A dial thermometer reads the hot oil under a transformer's cover. It must come off for calibration without the oil being let out, so its bulb sits in a dry pocket. Design that pocket.

- Cover: steel plate 9.5 mm thick with a 25.2 mm hole. Datum: its top face.
- Thermometer: M27 × 2 internal thread, 22 mm deep, sealing on its lower face. Its bulb is 12 mm thick and reaches 110 mm below that face.
- The bulb's tip must hang at least 80 mm below the datum.
- A threaded cap may take the thermometer's place.
- Oil at up to 95 °C and 55 kPa; no seepage along the pocket in decades of service.
- 120 a year.

Seepage decides the form. A tube with a welded plug has a seam under oil, so I turn the well from solid mild steel bar, which also welds to the cover.

A 44 mm collar lies on the cover and takes the weld. It is 14 mm high, which puts the bulb's tip 96 mm below the cover's top. The 25 mm shank fits the hole with 0.2 mm of play and reaches 110 mm down. The 16 mm bore passes the 12 mm bulb and leaves a 4.5 mm wall. It runs to 100 mm at full width, 4 mm past the tip, and its drill point leaves 5 mm of solid end.

Above the collar stands a 20 mm neck with the M27 × 2 thread. The thermometer's thread is 22 mm deep, so it seats on the collar before the neck bottoms. A relief two pitches long under the thread lets the tool run out.

The model, in FreeCAD:

```python
"""Thermometer well."""

import FreeCAD as App
import Part
from FreeCAD import Vector

WELL_D = 25
WELL_L = 110
WELL_BORE = 16
WELL_COLLAR = 14
WELL_THREAD = 27
WELL_PITCH = 2
WELL_NECK = 20


def turned(profile):
    """A round piece from its (r, z) profile."""
    points = [Vector(u, 0, v) for u, v in profile]
    face = Part.Face(Part.makePolygon(points + points[:1]))
    return face.revolve(Vector(0, 0, 0), Vector(0, 0, 1), 360)


r, top, relief, bore = WELL_THREAD / 2, WELL_COLLAR + WELL_NECK, WELL_COLLAR + 2 * WELL_PITCH, WELL_BORE / 2

well = turned([(0, -WELL_L), (WELL_D / 2, -WELL_L), (WELL_D / 2, 0), (22, 0), (22, WELL_COLLAR), (r - 1.5, WELL_COLLAR), (r - 1.5, relief),
               (r, relief), (r, top - 1.5), (r - 1.5, top), (bore, top), (bore, 10 - WELL_L), (0, 10 - WELL_L - 0.6 * bore)])

# rounded tip
tip = [e for e in well.Edges if abs(e.BoundBox.ZMax + WELL_L) < 0.01]
result = well.makeFillet(3, tip)
Part.show(result)
```
